Please design the hollow spear that starts the air cushion at the end of a 25 mm pneumatic cylinder. It stands on the cap's spigot and enters the piston. All distances are from the spigot's face.

- Spigot: a socket 8.00 across and 7.5 deep, with a 7 mm air passage behind it.
- Piston: at the stop its nose is at 3.5 and the floor of its well at 35.5. The well narrows to 10 mm.
- Lip seal in the piston: 8.6 across when free, wants 0.2 of stretch a side, and lies at 5.7 at the stop.
- Bumper: an elastic ring 2 thick, 14.8 outside, 7.6 bore. The nose lands on it with up to 393 N, and it needs backing and a hold.

Outside the cushion's travel, the main flow of supply and exhaust air passes through the spear, at up to 8 bar. The lip should seal over at least 25 mm of travel. Yearly need: 12,000.

Everything here is round and coaxial, so the spear is turned from 6061-T6 bar.

The lip's 0.2 of stretch sets the outside at 9 mm. The full diameter runs to 31.8, so it seals for 31.8 - 5.7 = 26.1 mm. The last 2.7 mm taper to 7.4, which is smaller than the free lip and leads it on without cutting it. The tip ends at 34.5, 1 mm short of the well's floor.

A 5.5 mm bore leaves 24 mm² for air and a wall of 1.75. The shank is 8.04 across, a press fit in the socket, and 6.5 long, so the collar seats before the shank bottoms.

That collar, 15 across and 1.5 thick, backs the whole bumper and passes its load to the spigot. Ahead of it a groove 8 across and 2.1 wide holds the bumper, whose 7.6 bore stretches into it.

The part in build123d (millimetres):

```python
"""Cushion spear. Its collar seats on the spigot and backs the whole bumper, which lies in the groove ahead of it."""

from build123d import *

SLIP = 0.1
SPEAR_D, SPEAR_BORE, SPEAR_L, SPEAR_TAPER, SPEAR_TIP_D = 9, 5.5, 34.5, 2.7, 7.4
SOCKET_D = 8
SHANK_L = 6.5
PRESS = 0.04
BUMPER_D, BUMPER_T, COLLAR_T, BUMPER_SEAT_D = 15, 2, 1.5, 8


def turned(profile):
    """A solid about the x axis from (x, radius) points."""
    with BuildPart() as part:
        with BuildSketch():
            Polygon(*profile, align=None)
        revolve(axis=Axis.X)
    return part.part


shank, groove = (SOCKET_D + PRESS) / 2, COLLAR_T + BUMPER_T + SLIP

result = turned([(-SHANK_L, SPEAR_BORE / 2), (SPEAR_L, SPEAR_BORE / 2), (SPEAR_L, SPEAR_TIP_D / 2), (SPEAR_L - SPEAR_TAPER, SPEAR_D / 2),
               (groove, SPEAR_D / 2), (groove, BUMPER_SEAT_D / 2), (COLLAR_T, BUMPER_SEAT_D / 2), (COLLAR_T, BUMPER_D / 2), (0, BUMPER_D / 2),
               (0, shank), (1 - SHANK_L, shank), (-SHANK_L, shank - 0.3)])
```
